This wheel stirs the air in a chromatograph's column oven and drives its cooling air. Distances are from the oven's rear wall, on the motor's axis.

- Turns at 1,400 rpm in air at up to 450 °C.
- Is welded to a hub with a spigot 13.9 mm across and 1.5 long; the hub's 20 mm shoulder faces the wall at 8 mm.
- Draws air along the axis through a guard whose inner face is at 46 mm, and throws it outward over a heater coil.
- The heater's posts leave a free circle of 186 mm from 22 mm outward.
- Nothing may touch the rear wall.
- 1,000 a year.

Hot air and slow speed call for a simple radial wheel in stainless 304, cut and bent from one 1.5 mm sheet. A 64 mm disc with a 14 mm bore takes the hub's spigot. Six arms, 16 mm wide, each carry a blade 36 mm long that is bent up to 24 mm.

The blades reach 85 mm along the arm. Their corners run at about 86.3 mm, which leaves 6.7 mm to the heater's posts. The wheel's back stands 6.5 mm off the wall, and the blade tips nearly 16 mm from the guard.

Each blade lies parallel to its arm, so the centrifugal pull runs mostly in the blade's own plane. A blade weighs about 10 g and pulls with 14 N at 1,400 rpm. Only about 3 N of that bends it at the fold, some 2.5 MPa. The arm is loaded more, since the pull acts about 12 mm above it: 14 N x 12 mm / (16 x 1.5² / 6 mm³) = 28 MPa, which hot stainless still carries.

CAD program (FreeCAD, mm):

```python
"""Fan wheel. Its back lies on z = 0, which is 6.5 mm off the oven's rear wall; z points away from the wall, toward the guard."""

import math
import FreeCAD as App
import Part
from FreeCAD import Vector

STEEL = 1.5
FAN_D = 170

r, blade = FAN_D / 2, 24

# A strip bent up into a blade, at an inner radius of STEEL
x = r - 36
inner, outer = 14 - STEEL / 2, 14 + STEEL / 2
bend_y, bend_z = inner - STEEL, 2 * STEEL
c = math.cos(math.radians(45))

p1 = Vector(x, 0, 0)
p2 = Vector(x, bend_y, 0)
p3 = Vector(x, outer, bend_z)
p4 = Vector(x, outer, blade)
p5 = Vector(x, inner, blade)
p6 = Vector(x, inner, bend_z)
p7 = Vector(x, bend_y, STEEL)
p8 = Vector(x, 0, STEEL)
outer_mid = Vector(x, bend_y + 2 * STEEL * c, bend_z - 2 * STEEL * c)
inner_mid = Vector(x, bend_y + STEEL * c, bend_z - STEEL * c)

profile = Part.Wire([
    Part.makeLine(p1, p2),
    Part.Arc(p2, outer_mid, p3).toShape(),
    Part.makeLine(p3, p4),
    Part.makeLine(p4, p5),
    Part.makeLine(p5, p6),
    Part.Arc(p6, inner_mid, p7).toShape(),
    Part.makeLine(p7, p8),
    Part.makeLine(p8, p1),
])
strip = Part.Face(profile).extrude(Vector(36, 0, 0))
arm = strip.fuse(Part.makeBox(r, 16, STEEL, Vector(0, -8, 0))).removeSplitter()

wheel = Part.makeCylinder(64 / 2, STEEL)
arms = [arm.rotated(Vector(0, 0, 0), Vector(0, 0, 1), 60 * k) for k in range(6)]
wheel = wheel.multiFuse(arms).removeSplitter()
wheel = wheel.cut(Part.makeCylinder(14 / 2, STEEL))

result = wheel
Part.show(result)
```
